This is the floor frame of a 113.5 kg indoor robot, 150 a year, inside a shell of 841×557 mm (corners R98.5) and at least 40 mm off the ground. From the floor and the drive axle's middle, x forward: two rear casters 100 mm high bolt up at x −301, y ±212, by four M6 at 76×48, and may carry 557 N each; 165 mm wheels at y ±240 ride on 36 mm arms at y ±167 that pivot at x 165, z 82.5, swing 7° up and 9° down, and reach on at z 100 to 110 to front casters at x 301, y ±212. A 300×200×135 battery enters from below on a 368×248 plate with M4 screws, 4 mm upright webs stand at y ±134, and a button on the shell, 30 mm wide at x −237 and reaching in to y −240, must pass as the shell drops. The shell hangs on twelve brackets, each held from below by an M4 screw: eight at z 100, at x ±303, y ±256.5 and x ±398.5, y ±85, and four at z 46, at x ±120, y ±256.5. The frame also carries a controller, a motor driver, a navigation computer and a depth camera on M4 screws and two lidars on M3, and two 4 mm lugs at x 352, y ±14 hold a step wheel under it.

The casters fix one level at 100 mm, and the battery should hang lower. The pan therefore has two shelves with their undersides at 100 and a floor between them with its underside at 46. One 4 mm S235 sheet, laser cut and folded four times, gives both levels without a joint.

Its outline of 820×536 with R88 corners leaves 10.5 mm all round inside the shell. The 344×214 hatch passes the battery, and its plate still bears on 12 mm at the ends and 17 along the sides.

The wheel bays clear the tyres by at least 10 mm. The arms' extensions cross the front shelf's level, so they get windows 3 mm larger than themselves all round. A 34 mm notch in the rear shelf lets the button by. Slots 0.4 mm wider than the webs' tabs place those for welding.

The model, in CadQuery:

```python
"""Chassis pan. A well for the battery between two shelves. The rear casters are bolted under theirs, the front ones rock in windows. z = 0 is the floor that it runs on."""

import cadquery as cq

SKIN = 1.5
PLATE, PLATE_R = 4, 5
TAB_PLAY = 0.4
CLEAR = {3: 3.4, 4: 4.5, 5: 5.5, 6: 6.6, 8: 9}  # ISO 273 clearance holes
SIDES = (1, -1)  # left, right
CORNERS = [(1, 1), (-1, 1), (-1, -1), (1, -1)]
BASE_L = 844
BASE_W = 560
STOP_X = -237
ANGLE_HOLE = 22
ANGLE_X, ANGLE_Y, WHEEL_ANGLE_X = 303, 85, 120  # the shell's brackets: along the shelves' sides, at their ends, and beside the drive wheels
PAN_L, PAN_W, PAN_R = 820, 536, 88
PAN_Z, RISER_X, SHELF_Z = 46, 190, 104
WEB_Y = 132
TAB_L, FLOOR_TAB_X, SHELF_TAB_X = 30, 110, 290
ARCH_L = 36
BAY_END = 100  # where the floor ends under the arm
STOP_WAY = (STOP_X - 17, STOP_X + 17, -PAN_W, -232)  # lets the shell drop with its stop button on it
WHEEL_D = 165
CASTER_WHEEL_X = 281
STEP_X = 352
STEP_GAP = 24
CASTER_Y = 212
TRAIL = 20
CASTER_X = CASTER_WHEEL_X + TRAIL
CASTER_PLATE, CASTER_HOLES = (96, 68), (76, 48)
ARM_Y = 167
ARM_W = 36
BUSH_FLANGE_T = 2
YOKE_GAP = ARM_W + 2 * BUSH_FLANGE_T + 0.6
CARRIER_X = 100
CARRIER_W = 46
CARRIER_KNEE = 212
CARRIER_ROOM = 3
CARRIER_NOTCH_Z = 92
HATCH = (344, 214)
BATTERY_PLATE = (368, 248)
PLATE_SCREW_X = (-155, -75, 75, 155)
PLATE_SCREW_Y = 116
TRAY_HOLES = (194, 70)
CONTROL_XY = (-270, 0)  # on the rear shelf
DRIVER_XY = (277, -66)
DRIVER_HOLES = (80, 109)
NAV_XY = (277, 65)
NAV_HOLES = (80, 112)
LIDAR_X = 336
LIDAR_Y = -205
LIDAR_TURN = 45
STOOL_HOLE_X = 58
STOOL_HOLES = (20, 32)
DEPTH_FOOT_SCREW = (370, 25)


def grid(size, about=(0, 0)):
    """The corners of a rectangle."""
    return [(about[0] + i * size[0] / 2, about[1] + j * size[1] / 2) for i, j in CORNERS]


def row(count, pitch, about=0):
    return [about + (k - (count - 1) / 2) * pitch for k in range(count)]


def behind(places, x, y=0):
    """Where the point (x, y) of each place lies in plan."""
    return [(place * cq.Location((x, y, 0))).toTuple()[0][:2] for place in places]


INNER_X, INNER_Y = BASE_L / 2 - SKIN, BASE_W / 2 - SKIN
SHELL_SCREWS = [(i * x, j * y) for i, j in CORNERS for x, y in (
    (ANGLE_X, INNER_Y - ANGLE_HOLE), (INNER_X - ANGLE_HOLE, ANGLE_Y), (WHEEL_ANGLE_X, INNER_Y - ANGLE_HOLE))]
LIDARS = [cq.Location((0, 0, 0), (0, 0, 1), turn) * cq.Location((LIDAR_X, LIDAR_Y, 0), (0, 0, 1), LIDAR_TURN) for turn in (0, 180)]
REAR_CASTER_SCREWS = [p for s in SIDES for p in grid(CASTER_HOLES, (-CASTER_X, s * CASTER_Y))]
PLATE_SCREWS = [(x, j * PLATE_SCREW_Y) for j in SIDES for x in PLATE_SCREW_X]
TRAY_SCREWS = grid(TRAY_HOLES[::-1], CONTROL_XY)  # the tray lies across the shelf
STOOL_FEET = grid(STOOL_HOLES, (STOOL_HOLE_X, 0))
STOOL_SCREWS = [p for hole in STOOL_FEET for p in behind(LIDARS, *hole)]
DEPTH_SCREWS = [(DEPTH_FOOT_SCREW[0], j * DEPTH_FOOT_SCREW[1]) for j in SIDES]
UNIT_SCREWS = grid(DRIVER_HOLES, DRIVER_XY) + grid(NAV_HOLES, NAV_XY)


def carrier_window():
    """The window of the left caster carrier: the carrier's outline with room around it."""
    half, (length, width), y = CARRIER_W / 2, CASTER_PLATE, CASTER_Y - ARM_Y
    points = [(CARRIER_X, -half), (CARRIER_KNEE, -half), (CASTER_X, y - width / 2), (CASTER_X + length / 2, y - width / 2), (CASTER_X + length / 2, y + width / 2),
              (CASTER_X - length / 2, y + width / 2), (CARRIER_KNEE, half), (CARRIER_X, half)]
    plan = cq.Wire.makePolygon([cq.Vector(px, py, 0) for px, py in points], close=True)
    plan = plan.fillet2D(8, plan.Vertices())
    return (
        cq.Workplane("XY")
        .add(plan)
        .toPending()
        .offset2D(CARRIER_ROOM)
        .extrude(SHELF_Z)
        .translate((0, ARM_Y, CARRIER_NOTCH_Z))
    )


# the folded sheet
half_section = [
    (RISER_X + PLATE, PAN_Z), (RISER_X + PLATE, SHELF_Z - PLATE), (PAN_L / 2, SHELF_Z - PLATE),
    (PAN_L / 2, SHELF_Z), (RISER_X, SHELF_Z), (RISER_X, PAN_Z + PLATE),
]


def at_fold(edge):
    return abs(edge.Center().x) < RISER_X + 2 * PLATE


def inside_fold(edge):
    return PAN_Z + 1 < edge.Center().z < SHELF_Z - 1


pan = (
    cq.Workplane("XZ")
    .polyline(half_section + [(-x, z) for x, z in reversed(half_section)])
    .close()
    .extrude(PAN_W / 2, both=True)
    .edges("|Y")
    .filter(lambda e: at_fold(e) and inside_fold(e))
    .fillet(PLATE_R)
    .edges("|Y")
    .filter(lambda e: at_fold(e) and not inside_fold(e))
    .fillet(PLATE_R + PLATE)
)
pan = pan.intersect(cq.Workplane("XY").rect(PAN_L, PAN_W).extrude(SHELF_Z).edges("|Z").fillet(PAN_R))

# for the drive wheels, their arms, axle boots and leads; the hatch for the battery
tyre, arm, boot, notch = WHEEL_D / 2 + 10, ARM_Y - YOKE_GAP / 2 - PLATE, ARCH_L / 2, BATTERY_PLATE[1] / 2
bay = (
    cq.Workplane("XY")
    .polyline([(-tyre, PAN_W), (-tyre, arm), (-boot, arm), (-boot, notch), (boot, notch), (boot, arm), (BAY_END, arm), (BAY_END, PAN_W)])
    .close()
    .extrude(SHELF_Z)
    .edges("|Z")
    .filter(lambda e: e.Center().y < PAN_W / 2)
    .fillet(5)
)
hatch = cq.Workplane("XY").rect(*HATCH).extrude(SHELF_Z).edges("|Z").fillet(6)
pan = pan.cut(bay).cut(bay.mirror("XZ")).cut(hatch)

x0, x1, y0, y1 = STOP_WAY
pan = pan.cut(
    cq.Workplane("XY")
    .center((x0 + x1) / 2, (y0 + y1) / 2)
    .rect(x1 - x0, y1 - y0)
    .extrude(SHELF_Z)
    .edges("|Z")
    .fillet(8)
)

window = carrier_window()
pan = pan.cut(window).cut(window.mirror("XZ"))

# slots for the tabs of webs and lugs
slots = (
    grid((2 * FLOOR_TAB_X, 2 * WEB_Y + PLATE))
    + grid((2 * SHELF_TAB_X, 2 * WEB_Y + PLATE))
    + [(STEP_X, y) for y in row(2, STEP_GAP + PLATE)]
)
pan = pan.cut(cq.Workplane("XY").pushPoints(slots).rect(TAB_L + TAB_PLAY, PLATE + TAB_PLAY).extrude(SHELF_Z))

for d, points in ((CLEAR[6], REAR_CASTER_SCREWS), (4, SHELL_SCREWS + PLATE_SCREWS + TRAY_SCREWS + UNIT_SCREWS + DEPTH_SCREWS), (3, STOOL_SCREWS)):
    pan = pan.cut(cq.Workplane("XY").pushPoints(points).circle(d / 2).extrude(SHELF_Z))

result = pan
```
